Under the tray of a motor-driven drawer, this part takes the pinion's push, ends the travel and signals both ends. Datum: tray's underside; x right from the drawer's middle; y rearward from the pinion's axis with the drawer shut.

- Tray: M3 screws from below, x 6.5, y −15, 35, 105, 145.
- Right rail: straight inner side at x 44, 8 mm deep.
- Brass pinion: module 1, 20 teeth, 20°, axis at x −19, teeth 3 to 9.5 mm down. It passes from y 0 to 136 as the drawer opens.
- Backlash: 0.25 mm, half given by the pinion.
- Fixed stop pin: 5 mm, x −1, level with the pinion's axis in y, top 5 mm down.
- Two optical forks: x 17, 21 mm either side of the pinion in y; slots 3.1 mm wide, beams 5.5 mm and slot floors 10 mm down. Each trips 1.5 mm before its stop.
- Push: about 30 N (estimate).
- 5 to 40 °C; 1,000 a year.

Teeth, stops and sensor flags would each need machining, so at 1,000 a year they are moulded together. Acetal slides well on the brass pinion. Teeth, stops and flags stand down from a 2 mm web, so the mould opens without slides.

Fifty teeth cover the 136 mm travel, with 8 to 10 mm to spare at each end. Two arms reach across to the rail's side at x 44 and set the mesh. The pinion pushes the rack away with 30 × tan 20° = 11 N, which presses the arms against the rail.

The stop blocks have their faces at y −2.5 and 138.5, where they meet the 5 mm pin at the ends of travel. They reach 9 mm down and overlap it by 4 mm. The flags are 1.6 mm thick in the 3.1 mm slots and pass the beams by 3.5 mm.

One round hole, at y 35, fixes the rack lengthwise. The others are slots with 0.5 mm each way, because acetal outgrows steel by about 110 × 0.0001 × 35 = 0.4 mm at the far screw.

The part in CadQuery (millimetres):

```python
"""Rack."""

from math import pi, radians, tan
import cadquery as cq

DRAFT = 0.6
DRAWN_OUT = 130
STROKE = 136  # the drawer's travel from stop to stop
RAIL_X = 50
RAIL_W = 12
MODULE = 1
TEETH = 20
BACKLASH = 0.25
PINION_X = -19
STOP_X = -1
SENSOR_X = 17
SENSOR_DY = 21
OVERRUN = 1.5
RACK_SCREW_X, RACK_SCREW_YS, RACK_T, RACK_PAD, RACK_H = 6.5, (-15, 35, 105, 145), 2, 1, 7
CLEAR = {3: 3.4, 4: 4.5, 5: 5.5}


def block(xs, ys, zs):
    size = [abs(b - a) for a, b in (xs, ys, zs)]
    return cq.Workplane("XY").box(*size).translate((sum(xs) / 2, sum(ys) / 2, sum(zs) / 2))


line, step, lean = PINION_X + MODULE * TEETH / 2, pi * MODULE, tan(radians(20))
root, tip, half = line + 1.25 * MODULE, line - MODULE, step / 4 - BACKLASH / 4

rack = block((tip - 0.5, SENSOR_X + 3), (-SENSOR_DY - 7, STROKE + SENSOR_DY + 7), (-RACK_T, 0))
for y in (RACK_SCREW_YS[0], RACK_SCREW_YS[-1]):  # arms that lie against the right rail, and so set the mesh
    rack = rack.union(block((SENSOR_X, RAIL_X - RAIL_W / 2), (y - 5, y + 5), (-RACK_T, 0)))

# toothed strip
under = cq.Workplane("XY", origin=(0, 0, -RACK_T))
low, high = STROKE / 2 - 1 - (STROKE + 23) / 2, STROKE / 2 - 1 + (STROKE + 23) / 2
at_root, at_tip = half + (root - line) * lean, half - MODULE * lean
profile = [(root + 1, low), (root, low)]
for k in range(-45, 5):
    y = DRAWN_OUT + (k + 0.5) * step
    profile += [(root, y - at_root), (tip, y - at_tip), (tip, y + at_tip), (root, y + at_root)]
profile += [(root, high), (root + 1, high)]
rack = rack.union(under.polyline(profile).close().extrude(-RACK_H))

# drafted back of the teeth, stops and sensor flags
back = under.center(root + 1.7, STROKE / 2 - 1).rect(2.2, STROKE + 24).extrude(-RACK_H, taper=DRAFT)
stops = (
    under.pushPoints([(STOP_X - 1.5, -4.5), (STOP_X - 1.5, STROKE + 4.5)])
    .rect(7, 4)
    .extrude(-RACK_H, taper=DRAFT)
)
flags = (
    under.center(SENSOR_X, STROKE / 2)
    .rarray(1, STROKE + 2 * (SENSOR_DY - OVERRUN) + 6, 1, 2)
    .rect(1.6, 6)
    .extrude(-RACK_H, taper=DRAFT)
)
rack = rack.union(back).union(stops).union(flags)

screws = [(RACK_SCREW_X, y) for y in RACK_SCREW_YS]
rack = rack.union(under.pushPoints(screws).circle(3.6).extrude(-RACK_PAD))

# one hole places it; slots let the acetal grow
hole = cq.Workplane("XY").pushPoints(screws[1:2]).circle(CLEAR[3] / 2).extrude(-RACK_T - RACK_PAD)
slots = (
    cq.Workplane("XY")
    .pushPoints(screws[:1] + screws[2:])
    .slot2D(1 + CLEAR[3], CLEAR[3], 90)
    .extrude(-RACK_T - RACK_PAD)
)
rack = rack.cut(hole).cut(slots)

result = rack
```
